- The moving half of a folding joint, at the root of a drone's arm.
- Datum: x along the arm from its root; y toward the hinge pin; z along that pin.
- Fixed half: flat nose at x = 100. Its 8 mm pin stands at x = 60, y = 40, in a slot 24.2 mm wide that also takes two 1 mm spacers.
- Arm: 50 mm carbon tube from x = 104 outward, with an outer ply of glass that insulates it from aluminium, and 5 mm cross-pins along z at x = 115.
- Lock ring: 58.8 mm bore from x = 77 to 131, then a lip with a 54.8 mm bore that pulls inward. It backs off 24 mm.
- Catch: a 4 mm pin along z, its tip 27.2 mm from the axis, at x = 103 locked and 127 released. Either side may face it.
- Cables: a grommet for a 36 mm hole in a 4 mm wall.
- Load: 540 N across the arm at x = 772.
- Outdoors. 480 a year.

Thrust bends this piece with 346 N m at the ring's lip, where the wall must be thin to let the lip pass. I mill it from 7075 and hard-anodise it, because the ring slides on it.

The body is 58.4 mm across, 0.4 mm under the ring's bore, and steps down to 54.5 mm at x = 131. That shoulder takes the ring's pull. If the tail carried all the bending it would see 346 N m / 4,500 mm³ = 77 MPa; in fact the tube inside shares it. The tube is bonded over 56 mm, with 0.15 mm on the diameter for glue, and pinned.

A 22 mm tongue reaches back to the hinge pin. Under the ring it keeps within the 58.4 mm circle, and it only widens beyond. A 4 mm wall with a 36 mm hole stops the tube and holds the grommet.

The catch notches are 2.3 mm deep and leave 1.8 mm over the tube's bore. They are cut on both sides, so one piece fits left and right.

The part in build123d (millimetres):

```python
"""Arm knuckle. Bonded and pinned on the carbon tube; its tongue reaches back under the lock ring to the pivot. The catch's pin drops into its notches."""

from build123d import *

SIDES = (-1, 1)
TUBE_D = 50
TUBE_START = 104
CABLE_BORE = 36
BUTT = 100
PIVOT = (60, 40)
PIVOT_D = 8
TONGUE_H = 22
TONGUE_IN = 19
TONGUE_STEP = 73
KNUCKLE_D, KNUCKLE_STEP, KNUCKLE_END, KNUCKLE_TAIL_D, BOND_GAP = 58.4, 131, 160, 54.5, 0.15
LOCK_PITCH = 6
LOCK_TURNS = 4
PAWL_AT = 103
PAWL_DEPTH = 2
PAWL_TIP, PAWL_PARKED = KNUCKLE_D / 2 - PAWL_DEPTH, PAWL_AT + LOCK_TURNS * LOCK_PITCH
PAWL_NOTCHES, NOTCH_HALF, NOTCH_FLOOR = ((BUTT - 3, PAWL_AT + 2.8), (PAWL_PARKED - 2.8, PAWL_PARKED + 2.6)), 5, PAWL_TIP - 0.3
TUBE_PIN_AT = 115
TUBE_PIN = (5, 6)


def prism(corners, low, high, plane=Plane.XY, mode=Mode.ADD):
    """Extrudes an outline of corners (x, y), or (x, y, radius) where rounded."""
    with BuildSketch(plane.offset(low), mode=Mode.PRIVATE) as outline:
        Polygon(*[c[:2] for c in corners], align=None)
        for x, y, radius in (c for c in corners if len(c) > 2 and c[2]):
            fillet(outline.vertices().sort_by_distance((x, y, 0))[0], radius)
    extrude(outline.sketch, high - low, dir=plane.z_dir, mode=mode)


def slab(x0, x1, y0, y1, low, high, radius=0, plane=Plane.XY, mode=Mode.ADD):
    prism([(x0, y0, radius), (x1, y0, radius), (x1, y1, radius), (x0, y1, radius)], low, high, plane, mode)


def pocket(x0, x1, y0, y1, low, high, radius=0, plane=Plane.XY):
    slab(x0, x1, y0, y1, low, high, radius, plane, Mode.SUBTRACT)


def bosses(centres, d, low, high, plane=Plane.XY, mode=Mode.ADD):
    with BuildSketch(plane.offset(low), mode=Mode.PRIVATE) as outline:
        with Locations(*[tuple(c)[:2] for c in centres]):
            Circle(d / 2)
    extrude(outline.sketch, high - low, dir=plane.z_dir, mode=mode)


def holes(centres, d, low, high, plane=Plane.XY):
    bosses(centres, d, low, high, plane, Mode.SUBTRACT)


def disc(d, low, high, plane=Plane.XY):
    bosses([(0, 0)], d, low, high, plane)


def bore(d, low, high, plane=Plane.XY):
    holes([(0, 0)], d, low, high, plane)


def turned(profile, plane=Plane.XY, mode=Mode.ADD):
    """Revolves a profile of (radius, height), or (radius, height, rounding), about the plane's normal."""
    with BuildSketch(Plane(plane.origin, plane.x_dir, -plane.y_dir), mode=Mode.PRIVATE) as outline:
        Polygon(*[c[:2] for c in profile], align=None)
        for r, z, rounding in (c for c in profile if len(c) > 2):
            fillet(outline.vertices().sort_by_distance((r, z, 0))[0], rounding)
    revolve(outline.sketch.faces(), Axis(plane.origin, plane.z_dir), mode=mode)


def lead_in(d, face, inward, plane=Plane.XY, size=0.5):
    """A chamfer at the mouth of a bore."""
    turned([(0, face), (d / 2 + size, face), (d / 2, face + inward * size), (0, face + inward * size)], plane, Mode.SUBTRACT)


def solid_bar(outside):
    return [(0, outside[0][1]), *outside, (0, outside[-1][1])]


def chamfered(d, low, high, size=0.5):
    """The profile of a plain diameter with both edges broken; a negative size suits a bore."""
    return [(d / 2 - size, low), (d / 2, low + abs(size)), (d / 2, high - abs(size)), (d / 2 - size, high)]


back, top = PIVOT[0] - 10, PIVOT[1] + 10
with BuildPart() as knuckle:
    disc(KNUCKLE_D, TONGUE_STEP, BUTT, Plane.YZ)
    slab(TONGUE_STEP, BUTT, TONGUE_IN, top, -TONGUE_H / 2, TONGUE_H / 2, mode=Mode.INTERSECT)
    prism([(TONGUE_STEP, TONGUE_IN), (back + 12, TONGUE_IN, 8), (back, 33, 8), (back, top, 10), (TONGUE_STEP, top, 10)], -TONGUE_H / 2, TONGUE_H / 2)
    disc(KNUCKLE_D, BUTT, KNUCKLE_STEP, Plane.YZ)
    turned(solid_bar([(KNUCKLE_TAIL_D / 2, KNUCKLE_STEP), *chamfered(KNUCKLE_TAIL_D, KNUCKLE_STEP, KNUCKLE_END, 1.2)[2:]]), Plane.YZ)
    bore(TUBE_D + BOND_GAP, TUBE_START, KNUCKLE_END, Plane.YZ)
    bore(CABLE_BORE, BUTT, TUBE_START, Plane.YZ)
    lead_in(TUBE_D + BOND_GAP, KNUCKLE_END, -1, Plane.YZ)
    holes([PIVOT], PIVOT_D, -TONGUE_H, TONGUE_H)
    holes([(TUBE_PIN_AT, 0)], TUBE_PIN[0], -KNUCKLE_D, KNUCKLE_D)
    for start, end in PAWL_NOTCHES:
        for side in SIDES:
            pocket(start, end, -NOTCH_HALF, NOTCH_HALF, side * NOTCH_FLOOR, side * KNUCKLE_D, 2)

result = knuckle.part
```
